- One of two identical halves that form the base of a jack stand. The base spreads a load from a narrow collar to four feet.
- Datum: floor level, on the stand's vertical axis.
- The collar's lower edge stands on the base 156 mm up. Its outline is 32.2 mm wide (x) and 52 mm deep (y), centred, in structural steel sheet.
- Foot plates: tops 2.66 mm above the floor, outer corners at x = ±81, y = ±89.5, each 39 mm (x) by 44 mm (y).
- A post of 24 x 25.5 mm, its centre 9.3 mm off the axis in y, moves inside down to 26 mm above the floor.
- Load: 19.6 kN straight down on the collar, half of it per shell.
- Damp garages and road salt; the inside must drain and take a coating.
- 120,000 a year, at low cost and mass.

Each shell carries 9.8 kN into two feet. I bend it from 3.42 mm structural steel, the cold-forming grade S355MC, in a progressive die, which pays at 120,000 a year. One shell is a full side face with half of each end face folded from it. Turned half round, the same part closes the base, and two straight butt welds join them.

All faces lean 21.5 degrees, which takes them from the collar's outline out to the foot plates. The inside bend radius is 4.3 mm, more than the sheet's thickness.

Each leg is an angle with about 60 mm of sheet round the corner. The post stands off centre, so the nearer leg takes about 5,500 N. That gives 5,500 / (60 x 3.42) = 27 MPa in plain compression, so there is metal to spare. A rounded triangular window takes some out of the side and lets water and coating through. Below it a rail 26 mm high ties the legs against spreading. The end faces are cut to a V that rises to 61 mm. Its tip is a stress raiser to watch in proof tests. The lean also bends the end faces, as the feet stand about 55 mm outside the collar's walls. The seam above the V is 102 mm long, so its lower end sees 5,500 x 55 / (3.42 x 102² / 6) = 51 MPa, before the sharp tip raises it. The steel yields at 355 MPa.

CAD program (OpenSCAD, mm):

```openscad
// Shell. Half of the base: the windowed face, and half of each end face bent from it.

$fn = 96;

SHEET = 3.42;  // 10 gauge: shells and collar
PAD_T = 2.66;  // 12 gauge: foot plates
BASE_X = 78.5;  // half width where the outer faces, drawn on, meet the floor
LEAN = 21.5;
SHELL_R = 4.3;  // inside the corners
RELIEF = 1;  // the corners end low, so that the collar stands on the flat edges
RELIEF_L = 3;
VEE_H = 61;
VEE_X = 48;
RAIL_Z = 18;
RAIL_Y = 46;
LEG_Y = 52.5;
WINDOW_Z = 44;
WINDOW_APEX_Z = 151;
WINDOW_Y = 42;
COLLAR_Z = 156;
FRONT_Y = -26;
GAP = 25.4;  // between the collar's side walls
COLLAR_X = GAP / 2 + SHEET;
BASE_Y = BASE_X - COLLAR_X - FRONT_Y;
SHELL_BEND = acos(pow(sin(LEAN), 2));
RIDGE = atan(sin(LEAN));  // slant of a corner, seen square to a face
SETBACK = (SHELL_R + SHEET) * tan(SHELL_BEND / 2) / cos(RIDGE);
SLOPE_FOOT = (PAD_T + SHEET * sin(LEAN)) / cos(LEAN);
SLOPE_TOP = (BASE_X - COLLAR_X) * sin(LEAN) + COLLAR_Z * cos(LEAN);
EPS = 0.01;  // overlap of the bends with the flat sheet

// Faces: x runs up the slope, y along the floor, z into the sheet.
module side_face() {
    translate([BASE_X, 0, 0]) rotate([0, -90 - LEAN, 0]) children();
}

module end_face() {
    translate([0, -BASE_Y, 0]) rotate([0, -90 - LEAN, -90]) children();
}

// The other half of an outline that is symmetric about its first axis.
function mirrored(corners) =
    [for (i = [len(corners) - 1 : -1 : 0]) [corners[i].x, -corners[i].y, corners[i].z]];

// The edge of a face of that half width, from the foot up along a corner's radius to the top.
function beside_bend(half) = [
    for (p = [[SLOPE_FOOT, 0], [SLOPE_TOP - RELIEF, 0], [SLOPE_TOP, RELIEF_L]])
        [p.x, half - p.x * sin(LEAN) - SETBACK - p.y, 0]
];

// Outlines: [slope, across, corner radius]
SHELL_LEG = concat(
    [[RAIL_Z / cos(LEAN), RAIL_Y, 4], [SLOPE_FOOT, LEG_Y, 1.5]],
    beside_bend(BASE_Y)
);
SHELL_FLANGE = concat(
    [[SLOPE_TOP, 0, 0], [VEE_H / cos(LEAN), 0, 0], [SLOPE_FOOT, VEE_X, 1.5]],
    beside_bend(BASE_X)
);
WINDOW = [
    [WINDOW_Z / cos(LEAN), -WINDOW_Y, 13],
    [WINDOW_APEX_Z / cos(LEAN), 0, 17.5],
    [WINDOW_Z / cos(LEAN), WINDOW_Y, 13]
];

function xy(p) = [p.x, p.y];
function unit(v) = v / norm(v);

// The points of a corner c of radius r, where a and b point to its neighbours.
function corner_arc(c, r, a, b) =
    let (
        half = acos(a * b) / 2,
        inward = unit(a + b),
        centre = c + inward * r / sin(half),
        middle = atan2(-inward.y, -inward.x),
        sweep = -sign(cross(a, b)) * (180 - 2 * half),
        steps = ceil($fn * abs(sweep) / 360)
    )
    [for (i = [0 : steps])
        let (angle = middle + sweep * (i / steps - 0.5))
        centre + r * [cos(angle), sin(angle)]];

// The area inside a list of rounded corners.
module outline(corners) {
    n = len(corners);
    polygon([
        for (i = [0 : n - 1])
            let (
                c = xy(corners[i]),
                r = corners[i].z,
                a = unit(xy(corners[(i + n - 1) % n]) - c),
                b = unit(xy(corners[(i + 1) % n]) - c)
            )
            each (r > 0 ? corner_arc(c, r, a, b) : [c])
    ]);
}

// One skin of the bend, about its axis, with a short straight lead at each end.
function bend_skin(r) =
    let (steps = ceil($fn * SHELL_BEND / 360))
    concat(
        [[-EPS, -r]],
        [for (i = [0 : steps])
            let (angle = SHELL_BEND * i / steps)
            r * [sin(angle), -cos(angle)]],
        [r * [sin(SHELL_BEND), -cos(SHELL_BEND)] + EPS * [cos(SHELL_BEND), sin(SHELL_BEND)]]
    );

module bend() {
    foot = beside_bend(BASE_X)[0];
    top = beside_bend(BASE_X)[1];
    outer = bend_skin(SHELL_R + SHEET);
    inner = bend_skin(SHELL_R);
    end_face()
        translate(foot)
            rotate([0, 0, -RIDGE])
                rotate([90, 0, 90])
                    linear_extrude(height = norm(top - foot))
                        translate([0, SHELL_R + SHEET])
                            polygon(concat(outer, [for (i = [len(inner) - 1 : -1 : 0]) inner[i]]));
}

module side() {
    side_face()
        linear_extrude(height = SHEET)
            difference() {
                outline(concat(SHELL_LEG, mirrored(SHELL_LEG)));
                outline(WINDOW);
            }
}

module flange() {
    end_face()
        linear_extrude(height = SHEET)
            outline(SHELL_FLANGE);
}

module shell() {
    union() {
        for (m = [0, 1])
            mirror([0, m, 0]) {
                flange();
                bend();
            }
        side();
    }
}

shell();
```
